The last piece of a painting robot's arm connects its twist reducer to the customer's spray gun.

Distances in mm back from the tool face:
- Tool side: ISO 9409-1-31.5-4-M5, so a 40 spigot, a 20 recess, four M5 threads on a 31.5 circle at 45°, and a 5 pin hole on that circle at 90°.
- Reducer side: the output's face lies 10 back. It is a 28 disc with four M3 threads on a 13 circle, at 0°, 90°, 180° and 270°, and a 3 pin hole 7 from the axis at 45°. The reducer's case, 36 across, doesn't turn with the disc and ends 12 back.
- The tool must not have to come off its seat because of screws standing proud.
- Peak torque 8.3 N m; payload 5 kg.
- A zero mark must show on the rim at 0°.
- Solvent and paint; the fits can't be painted.
- 300 a year.

The fits stay bare in solvent, so the piece is stainless 303. It is turned from both sides, then drilled, reamed and tapped.

It is 40 mm across and 11.5 mm long. The last 1.5 mm reach over the reducer's 28 mm disc and centre on it, and stay 0.5 mm clear of its case. From the front the 20 mm recess goes 7 mm deep, which leaves a 3 mm web. The four M3 heads lie on that web. They are 3 mm high and so end 4 mm below the tool face; a tool that centres in the recess must reach less than 4 mm into it, or it lands on them.

Friction under those screws holds about 4 × 2.2 kN × 0.15 × 6.5 mm = 8.6 N m, barely more than the 8.3 N m peak. A reamed 3 mm hole therefore takes a pin into the reducer. Alone, the pin would see 8.3 / 0.007 = 1.2 kN, or 170 MPa in shear; friction leaves it far less.

The M5 threads are 7 mm deep and blind. A 2 mm dimple on the rim marks zero.

CAD program (CadQuery, mm):

```python
"""Tool flange. z runs from the centre of the robot's wrist toward the tool, so the tool face lies at z = 85."""

import math
import cadquery as cq

FLANGE_REACH = 85
LEAD_IN = 0.5
REAMING, REAMER_SHORT = 0.2, 0.6  # a reamer takes so much off the diameter, and stops so far above the drill
PITCH = {2.5: 0.45, 3: 0.5, 4: 0.7, 5: 0.8, 6: 1, 8: 1.25}  # ISO 261 coarse
TAP_DRILL = {2.5: 2.05, 3: 2.5, 4: 3.3, 5: 4.2, 6: 5, 8: 6.8}
CLEARANCE = {2.5: 2.9, 3: 3.4, 4: 4.5, 5: 5.5, 6: 6.6, 8: 9}  # ISO 273 medium


def polar(radius, angle):
    return radius * math.cos(math.radians(angle)), radius * math.sin(math.radians(angle))


def ring(circle, count, start=0):
    return tuple(polar(circle / 2, start + 360 * k / count) for k in range(count))


TWIST_OUTPUT = 28
TOOL_SEAT = FLANGE_REACH - 10
TOOL_HOLES = ring(31.5, 4, 45)
TOOL_PIN = polar(31.5 / 2, 90)
TOOL_SCREWS = ring(13, 4)
TOOL_DOWEL, TOOL_DOWEL_SIZE = (polar(7, 45),), (3, 8)


def drill_point(d):
    return d / 2 / math.tan(math.radians(70))


def drilled(*steps):
    """What a drill takes away below z = 0, through steps (diameter, depth) down to its point."""
    line = [(0, 0)]
    start = 0
    for d, end in steps:
        line += [(d / 2, -start), (d / 2, -end)]
        start = end
    line.append((0, -start - drill_point(d)))
    return cq.Workplane("XZ").polyline(line).close().revolve(360, (0, 0, 0), (0, 1, 0))


flange = (
    cq.Workplane("XY", origin=(0, 0, TOOL_SEAT - 1.5))
    .circle(40 / 2)
    .extrude(FLANGE_REACH - TOOL_SEAT + 1.5)
    .edges("%CIRCLE")
    .chamfer(LEAD_IN)
    .faces("<Z")
    .workplane()
    .hole(TWIST_OUTPUT, 1.5)
    .faces(">Z")
    .workplane()
    .cboreHole(6, 20, 7)
)
for rim in (flange.faces("<Z"), flange.faces(">Z"), flange):
    edges = rim.edges(cq.selectors.RadiusNthSelector(0)).vals()
    flange = flange.newObject([flange.findSolid()]).newObject(edges).chamfer(0.3)

flange = (
    flange.faces(">Z")
    .workplane()
    .pushPoints(TOOL_SCREWS)
    .hole(CLEARANCE[3])
    .faces(">Z")
    .workplane()
    .pushPoints(TOOL_DOWEL)
    .hole(TOOL_DOWEL_SIZE[0])
)

tapped = drilled((5, 7), (TAP_DRILL[5], 7 + 2 * PITCH[5]))
for x, y in TOOL_HOLES:
    flange = flange.cut(tapped.translate((x, y, FLANGE_REACH)))

reamed = drilled((5, 7 - REAMER_SHORT), (5 - REAMING, 7))
flange = flange.cut(reamed.translate((*TOOL_PIN, FLANGE_REACH)))

# One of two dimples that line up across a joint at its zero. They find the motor's turn, and the encoder the angle within it.
zero_mark = drilled((2, 1.5)).rotate((0, 0, 0), (0, 1, 0), 90)
flange = flange.cut(zero_mark.translate((20, 0, TOOL_SEAT + 1)))

result = flange
```
